- Thirty a year are needed of this wall, which closes the inner side of a box-shaped steel machine base and helps to hold two slanted cylinder seats.
- Datum: middle of the side for x, underside of the base for z.
- Below: a floor plate with its top at z 30. Above: a lip with its underside at z 600.
- Ends: upright plates with their inner faces at x ±1,125, up to z 201.
- Seats: 60 mm plates leaning 35° from upright. Their inner faces run from (±1,096, 236) to (±1,347, 594), and their lower edges from there down to (±1,125, 215).
- Two cross plates butt against its outer face at x ±600.
- Load: each seat passes on 53 kN along its cylinder, of which this wall takes about 33 kN, reversing.
- Indoors, damp.

The neighbours give the outline: 2,250 mm long at the floor, upright for a short way at the ends, then stepping round the lower edge of each seat and following the line of its face out to 2,702 mm at the top. A laser cuts that in one pass, and its edges fit the seats closely enough to weld.

Thickness is free. A seat bears on 438 mm of edge, so at 20 mm the 33 kN gives 33,000 / (438 x 20) = 3.8 MPa. Strength would allow far less, but this wall keeps the cylinders from moving, and stiffness in its own plane grows with thickness.

The material is S355, welded into the base and painted with it. I leave the wall whole, with no windows or holes, as nothing has to pass through it.

The model, in FreeCAD:

```python
"""Inner wall, drawn lying flat: the brief's z runs along y here, and the thickness along z."""

import math
import FreeCAD as App
import Part
from FreeCAD import Vector


def sin(degrees):
    return math.sin(math.radians(degrees))


def cos(degrees):
    return math.cos(math.radians(degrees))


def tan(degrees):
    return math.tan(math.radians(degrees))


LEG_ANGLE = 35
SEAT_X, SEAT_Z = 1287, 404  # where a cylinder's axis meets the outer face of its seat
FLOOR_T = 30
WALL_T = 20
SEAT_T = 60
WALL_TOP = 600
FOOT_X = 1145  # half the length of a side at the floor
SEAT_UP = (WALL_TOP - SEAT_Z - SEAT_T * sin(LEG_ANGLE)) / cos(LEG_ANGLE)
SEAT_DOWN = (FOOT_X - SEAT_X) / sin(LEG_ANGLE)
KNEE_Z = SEAT_Z + SEAT_DOWN * cos(LEG_ANGLE)


def outline(points):
    """A closed face through points."""
    return Part.Face(Part.makePolygon([Vector(x, y, 0) for x, y in points + points[:1]]))


def symmetric(points):
    return points + [(-x, y) for x, y in reversed(points)]


def on_seat(v, z=0):
    """(x, height) in a side of the base of a point v up a cylinder's seat and z along its axis."""
    return SEAT_X + v * sin(LEG_ANGLE) - z * cos(LEG_ANGLE), SEAT_Z + v * cos(LEG_ANGLE) + z * sin(LEG_ANGLE)


def make_inner_wall():
    end = FOOT_X - WALL_T
    points = [(end, FLOOR_T), (end, KNEE_Z + WALL_T * tan(LEG_ANGLE)), on_seat(SEAT_DOWN, SEAT_T), on_seat(SEAT_UP, SEAT_T)]
    return outline(symmetric(points)).extrude(Vector(0, 0, WALL_T))


result = make_inner_wall()
Part.show(result)
```
